At each corner of a combat robot's frame, a post holds the upper rail above the lower one and gives the end wall a fixing. The rails are 25.4 square 6061 tubes with facing sides 128.2 apart, and flat sheets lie against the corner's two outer faces, flush with the rails; taking the middle of that gap as datum, a round boss of 11.9 diameter must pass through the post from front to back, on its centre line and 41 above the datum. An opponent may put 1,000 N on one corner of the deck above, the arena is dry, and the year's one robot takes four posts.

The two wall sheets need the post's outer faces level with the rails, so it is the same 25.4 square 6061 tube, 3.2 thick, sawn to 128.2 and welded between them.

The boss needs a hole through both walls. I drill it 12, which leaves 0.05 all round: close enough to hold the boss square while it is welded. This is also the weakest section, with 284 − 2 × 12 × 3.2 = 207 mm² left. Under 1,000 N it carries 4.8 MPa, so the wall is set by welding and by matching the rails, not by the load.

A 3 mm hole at mid-height, through the same two walls, still vents the tube when the boss fills the larger holes and is welded in. Both holes are drilled from one side in one jig.

The model, in FreeCAD:

```python
"""Corner post. It lies along x: x = 0 is the middle of the gap between the rails, +x is up, and y runs from front to back."""

import FreeCAD as App
import Part
from FreeCAD import Vector

TUBE, TUBE_WALL = 25.4, 3.2
FRAME_H = 179
POST_L = FRAME_H - 2 * TUBE
VENT_D = 3
POST_BOLT_RISE = 41
BOSS_HOLE = 12
OUT = Vector(0, -1, 0)
VENT = (0, OUT, VENT_D, True)  # it lets the air out while a tube is welded shut
CORNER_POST = POST_L, [(POST_BOLT_RISE, OUT, BOSS_HOLE, True), VENT]


def drilled_tube(length, drillings):
    bore = TUBE - 2 * TUBE_WALL
    tube = Part.makeBox(length, TUBE, TUBE, Vector(-length / 2, -TUBE / 2, -TUBE / 2))
    tube = tube.cut(Part.makeBox(length, bore, bore, Vector(-length / 2, -bore / 2, -bore / 2)))
    for x, face, d, through in drillings:
        start = Vector(x, 0, 0) + face * (TUBE / 2)
        depth = TUBE if through else TUBE / 2
        tube = tube.cut(Part.makeCylinder(d / 2, depth, start, face * -1))
    return tube


result = drilled_tube(*CORNER_POST)
Part.show(result)
```
